Where a row of glass modules ends at the side of a roof, this seal lies on an 80 mm wide rail, beds the last pane and supports the clamping strip on the side that has no pane. From the rail's middle and top, the pane is 8 mm thick, its edge is 10 mm inward and its underside 8 mm up; the strip above has a rubber rib that must stop 16 mm up and soft lips 17 and 25 mm to either side of the middle, and its M5 screws pass through the rail's middle at ±210 and ±630 mm from the pane's mid-length. Cross seals end 760 mm upslope and 713 mm downslope of that mid-length, a trim sheet begins 43 mm outward, and snow and dead weight press the bed with 0.56 kN/m; 1800 are needed a year, for use in sun, frost and rain.

One constant section can do the bedding, the centring and the support, so I extrude it in EPDM, which stands sun and frost. It is cut to 1473 mm to fill the length between the cross seals.

Under the pane, two lips rise to 9.2 mm. Clamping presses them down by 1.2 mm to the 8 mm bed. Only the lips are squeezed, and they follow small errors in height.

The middle is solid up to 16 mm, where the strip's rib lands on it. This stop sets the squeeze, provided that the screws are turned only until the strip's rib rests on it. It is rubber too: 1 kN more on each screw puts 0.17 MPa on the 14 mm wide rib over 420 mm, and at a modulus of about 4 MPa that presses it down by up to 0.7 mm. So the screwdriver's clutch must be set to let go as the ribs meet. A small lip on its side is 3.6 mm long in a 3 mm gap and keeps the pane centred.

The outer half is also 16 mm thick, as much as bed and pane together. It stands in for the missing glass, so the strip lies level. Four 5.5 mm holes let the M5 screws through.

The part in CadQuery (millimetres):

```python
"""Edge gasket."""

import cadquery as cq

CLEAR = {3: 3.4, 4: 4.5, 5: 5.5, 6: 6.6, 8: 9, 10: 11, 12: 14, 16: 18, 20: 22}  # clearance holes
ROOF_SCREW_D = 5
RAIL_PITCH = 970
RAIL_W = 80
MODULE_W = 950
MODULE_L = 1580
GLASS_T = 3.3
INTERLAYER_T = 1.4
MODULE_T = 2 * GLASS_T + INTERLAYER_T
MODULE_V = 808
BED_T, GLASS_PLAY = 8, 3
LIP_X, LIP_H, LIP_ROOT, LIP_TIP, LIP_SQUEEZE = (17, 25), 3, 3, 1, 1.2  # the gaskets' lips, from a rail's middle
STRIP_SCREW_V = (-630, -210, 210, 630)
HEAD_BED = 30
FOOT_BED_V = 1536
FOOT_BASE = 15
BED_ENDS = (HEAD_BED - MODULE_L / 2, FOOT_BED_V - FOOT_BASE - MODULE_V)


def lip(x, root, tip):
    """The corners of a gasket's lip, from +x to -x."""
    return [(x + LIP_ROOT / 2, root), (x + LIP_TIP / 2, tip), (x - LIP_TIP / 2, tip), (x - LIP_ROOT / 2, root)]


def lips(root, tip):
    return [corner for x in LIP_X[::-1] for corner in lip(x, root, tip)]


BED_TIP, RIB_W, RIB_H = BED_T + LIP_SQUEEZE, RAIL_PITCH - MODULE_W - 2 * GLASS_PLAY, BED_T + MODULE_T
BED_ROOT = BED_TIP - LIP_H
RIB_SIDE = [(0, BED_ROOT), *[(x, z) for z, x in lip(BED_T + GLASS_T / 2, 0, GLASS_PLAY + LIP_SQUEEZE / 2)[::-1]], (0, RIB_H)]  # its lip centres the pane
BED_HALF = [(RAIL_W / 2, 0), (RAIL_W / 2, BED_ROOT), *lips(BED_ROOT, BED_TIP), *[(RIB_W / 2 + x, z) for x, z in RIB_SIDE]]
EDGE_GASKET = BED_HALF + [(-RAIL_W / 2, RIB_H), (-RAIL_W / 2, 0)]  # its outer half stands in for the glass


def glazing_profile(section, start=-MODULE_L / 2, end=MODULE_L / 2):
    return (
        cq.Workplane("XZ", origin=(0, end, 0))
        .polyline(section)
        .close()
        .extrude(end - start)
        .copyWorkplane(cq.Workplane("XY", origin=(0, 0, RIB_H)))
        .pushPoints([(0, v) for v in STRIP_SCREW_V])
        .hole(CLEAR[ROOF_SCREW_D])
    )


result = glazing_profile(EDGE_GASKET, *BED_ENDS)
```
